Inside a robot's forearm, a small motor drives a long shaft through one pair of spur gears. This case holds the gears, the shaft's rear bearing and the motor.

Datum: shaft axis and the end face of the bar that carries the case; x toward the motor.

- Bar: spigot 24 mm across, 3 long, round the shaft; two M4 threads at y ±16.
- Bearing 12 × 24 × 6 on the shaft, just beyond the spigot.
- 36 mm wheel on the shaft, teeth at x 20 to 30. 28 mm pinion on the motor's axis, 30 mm below.
- Motor plate at x 38: four M5 on 70 mm round the motor's axis, two 4 mm pins at y -15.8 and 16.2, z -56.3.
- The case passes through an opening y ±34.8, z -73 to 25.7, with 26 mm radii at the top and 7 at the bottom.
- Motor: 1.7 kg, 3.8 N m peak. 300 a year.

The gears' centres and the bearing must agree to a few hundredths, and the case is small: 62 × 85 × 38 mm. So it is milled from 6061 bar in two set-ups, with no pattern to pay for.

From the motor side a pocket 26 mm deep takes both gears, with 2.5 mm round the wheel and 3 below the pinion. From the other side one 24 mm bore, 9 deep, takes the bearing and then the bar's spigot, so the same bore centres the case and the shaft. A 3 mm shoulder is left behind the bearing.

The two M4 screws go in from the pocket's floor, where their heads clear the wheel's teeth by 4 mm. The upper corners have a 28 mm radius, to pass the opening's rounded top; square ones would foul it. The pocket's thinnest outer wall is 3.2 mm, above the wheel, where nothing is fastened. Below the pinion 14 mm remains for the pins and lower motor screws; the pins' holes leave 3 mm to the case's lower face, the least anywhere on the outside.

CAD program (CadQuery, mm):

```python
"""J6 gear case, drawn in the forearm's frame: x runs away from the motor, and the bar's end face lies at x 638.
The shaft's axis lies at y 61.8, z 28.3; y and z run the same way as in the brief."""

import math
import cadquery as cq

LEAD_IN = 0.5
DRILL_POINT = 140
PITCH = {5: 0.8}
CLEAR = {4: 4.5}


def polar(radius, angle, about):
    return about[0] + radius * math.cos(math.radians(angle)), about[1] + radius * math.sin(math.radians(angle))


def ring(number, circle, first, about):
    return [polar(circle / 2, first + k * 360 / number, about) for k in range(number)]


WRIST_SERVO_CIRCLE = 70
SHAFT_BEARING = (12, 24, 6)
SPUR_MODULE = 1
SPUR_TEETH = (26, 34)
SPUR_CENTRES = SPUR_MODULE * sum(SPUR_TEETH) / 2
GEAR_ROOM = 26
J6_PINION_AT = (90, 18)
SPUR_ANGLE = 160
DRIVE_SHAFT_AT = polar(SPUR_CENTRES, SPUR_ANGLE, J6_PINION_AT)
J6_MOTOR_AT = polar(SPUR_CENTRES, -90, DRIVE_SHAFT_AT)
BRIDGE_X = 638
BRIDGE_SPIGOT = 3
BRIDGE_SCREWS = ring(2, 32, 0, DRIVE_SHAFT_AT)
CASE_FACE, CASE_DOWELS = 600, [(46, -28), (78, -28)]
CASE_LENGTH = BRIDGE_X - CASE_FACE


def stepped_hole(d, depth, core, drilled):
    """A hole of two diameters with a drill point, running from the origin along +z."""
    point = core / 2 / math.tan(math.radians(DRILL_POINT / 2))
    return (
        cq.Workplane("XZ")
        .polyline([(0, 0), (d / 2, 0), (d / 2, depth), (core / 2, depth), (core / 2, drilled), (0, drilled + point)])
        .close()
        .revolve(360, (0, 0), (0, 1))
        .val()
    )


SHAFT_SEAT = BRIDGE_SPIGOT + SHAFT_BEARING[2]
face = cq.Workplane("YZ", origin=(CASE_FACE, 0, 0))

# case outline
part = (
    face.center(62, 9.5)
    .rect(62, 85)
    .extrude(CASE_LENGTH)
    .edges("|X and <Z")
    .fillet(5)
    .edges("|X and >Z")
    .fillet(28)
)

# gear room
room_low, room_high = J6_MOTOR_AT[1] - 17, DRIVE_SHAFT_AT[1] + 20.5
room = (
    cq.Workplane("YZ", origin=(CASE_FACE, DRIVE_SHAFT_AT[0], (room_low + room_high) / 2))
    .rect(41, room_high - room_low)
    .extrude(GEAR_ROOM)
    .edges("|X")
    .fillet(20)
)
part = part.cut(room)

# shaft bore and bearing seat, with its lead-in
bore_r, seat_r = 20 / 2, SHAFT_BEARING[1] / 2
shaft_bore = (
    cq.Workplane("XY", origin=(CASE_FACE, *DRIVE_SHAFT_AT))
    .polyline([
        (GEAR_ROOM, 0),
        (GEAR_ROOM, bore_r),
        (CASE_LENGTH - SHAFT_SEAT, bore_r),
        (CASE_LENGTH - SHAFT_SEAT, seat_r),
        (CASE_LENGTH - LEAD_IN, seat_r),
        (CASE_LENGTH, seat_r + LEAD_IN),
        (CASE_LENGTH, 0),
    ])
    .close()
    .revolve(360, (0, 0), (1, 0))
)
part = part.cut(shaft_bore)

# M5 threads for the motor
motor_tap = stepped_hole(5, 12, 4.2, 12 + 2 * PITCH[5])
part = (
    part.copyWorkplane(face)
    .pushPoints(ring(4, WRIST_SERVO_CIRCLE, 45, J6_MOTOR_AT))
    .cutEach(lambda loc: motor_tap.moved(loc), True)
)

# reamed dowel holes
dowel_hole = stepped_hole(4, 8, 3.8, 9)
part = (
    part.copyWorkplane(face)
    .pushPoints(CASE_DOWELS)
    .cutEach(lambda loc: dowel_hole.moved(loc), True)
)

# bridge screws, through the end wall
screws = (
    cq.Workplane("YZ", origin=(CASE_FACE + GEAR_ROOM, 0, 0))
    .pushPoints(BRIDGE_SCREWS)
    .circle(CLEAR[4] / 2)
    .extrude(CASE_LENGTH - GEAR_ROOM)
)
result = part.cut(screws)
```
